- Keeps fingers out of a vacuum blower's outlet on top of an outdoor robot.
- It lies under the robot's plastic shell, against a flat seat that reaches from a 96 mm hole out to 121 mm diameter.
- Three M4 screws come through the shell on a radius of 56 mm, at 30, 150 and 270 degrees. They also hold a ring on the outside.
- From below, a foam ring (98 mm outside, 84 inside) presses against it and seals the outlet.
- Turning blades start 11 mm under its lower face.
- Up to 40 L/s of damp air must pass with little loss; the blower makes 21 kPa.
- 300 a year.

With blades only 11 mm away, ISO 13857 allows slots up to 6 mm wide, which need 10 mm of distance. So I cut four ring-shaped slots, each 6 mm wide, with 2 mm bars between them. Three spokes of 8 mm tie the bars together and run out to the screws.

The foam covers the last 2 mm of the outer slot. About 3,300 mm² stay open, so 40 L/s pass at 12 m/s. The dynamic pressure there is 0.5 × 1.2 × 12² = 86 Pa, which is nothing against 21 kPa.

Outside the slots a solid rim reaches to 121 mm, the full width of the seat. It gives the foam a face to seal on and takes the three 4.5 mm holes.

The part is flat, so 2 mm 5052 sheet needs only laser cutting, with no tool. Tumbling takes off the burrs, and anodising protects it in damp air.

CAD program (build123d, mm):

```python
"""Fan guard. Lies under the shell, on the screws of the fan ring; its 6 mm slots keep fingers out"""

import math
from build123d import *

def sin(a):
    return math.sin(math.radians(a))


def cos(a):
    return math.cos(math.radians(a))


CUT = Mode.SUBTRACT
CLEAR = {3: 3.4, 4: 4.5, 5: 5.5, 6: 6.6, 8: 9}
SHEET = 2
FAN_SCREW_R = 56
SPOKE_ANGLE = 270
GUARD_D = 121


def outline(corners, plane=Plane.XY, inset=0):
    """A sketch through corners (u, v) or (u, v, radius), drawn in by inset."""
    points = [Vector(c[0], c[1]) for c in corners]
    turn = math.copysign(1, sum(a.cross(b).Z for a, b in zip(points, points[1:] + points[:1])))
    placed = []
    for k, corner in enumerate(corners):
        a, b = (points[k] - points[k - 1]).normalized(), (points[(k + 1) % len(points)] - points[k]).normalized()
        shift = Vector(-a.Y - b.Y, a.X + b.X) * (turn * inset / (1 + a.dot(b)))
        radius = corner[2] - inset * math.copysign(1, turn * a.cross(b).Z) if corner[2:] and corner[2] else 0
        placed.append((points[k] + shift, radius))
    with BuildSketch(plane) as shape:
        Polygon(*[(p.X, p.Y) for p, _ in placed[:: int(turn)]], align=None)
        for point, radius in placed:
            if radius > 0:
                fillet(shape.vertices().sort_by_distance(point)[0], radius)
    return shape.sketch


def oblong(u0, u1, v0, v1, radius=0):
    """The corners of a rectangle."""
    return [(u0, v0, radius), (u1, v0, radius), (u1, v1, radius), (u0, v1, radius)]


def prism(corners, z0, z1, mode=Mode.ADD, plane=Plane.XY, inset=0, taper=0):
    """Feature: an outline extruded from z0 to z1 along the plane's normal."""
    body = extrude(outline(corners, plane.offset(z0), inset), amount=z1 - z0, dir=plane.z_dir, mode=Mode.PRIVATE if taper else mode)
    if taper:
        walls = body.faces().sort_by(Axis(plane.origin, plane.z_dir))[1:-1]
        add(body.solid().draft(walls, plane.offset(z0), taper), mode=mode)


def turned(corners, mode=Mode.ADD, at=(0, 0)):
    """Feature: a section (radius, z) revolved about an upright axis."""
    section = outline([(at[0] + r, *rest) for r, *rest in corners], Plane.XZ.offset(-at[1]))
    return revolve(section, Axis((*at, 0), (0, 0, 1)), mode=mode)


def bosses(d, z0, z1, spots=((0, 0),), plane=Plane.XY, mode=Mode.ADD):
    """Feature: round bosses from z0 to z1 along the plane's normal."""
    with Locations(*[plane.location * Pos(u, v, (z0 + z1) / 2) for u, v in spots]):
        Cylinder(d / 2, abs(z1 - z0), mode=mode)


def holes(d, z0, z1, spots=((0, 0),), plane=Plane.XY):
    bosses(d, z0, z1, spots, plane, CUT)


def polar(r, angle):
    return r * cos(angle), r * sin(angle)


def ring_of(r, count, start=0):
    return [polar(r, start + 360 * k / count) for k in range(count)]


def around(at, spots, angle=0):
    """Places turned by angle and moved to at."""
    return [(at[0] + u * cos(angle) - v * sin(angle), at[1] + u * sin(angle) + v * cos(angle), *r) for u, v, *r in spots]


FAN_SCREWS = ring_of(FAN_SCREW_R, 3, SPOKE_ANGLE)

with BuildPart() as guard:
    bosses(GUARD_D, 0, SHEET)
    for r in range(14, 46, 8):
        turned(oblong(r, r + 6, 0, SHEET), CUT)
    for k in range(3):
        prism(around((0, 0), oblong(0, FAN_SCREW_R, -4, 4), SPOKE_ANGLE + 120 * k), 0, SHEET)
    holes(CLEAR[4], 0, SHEET, FAN_SCREWS)

result = guard.part
```
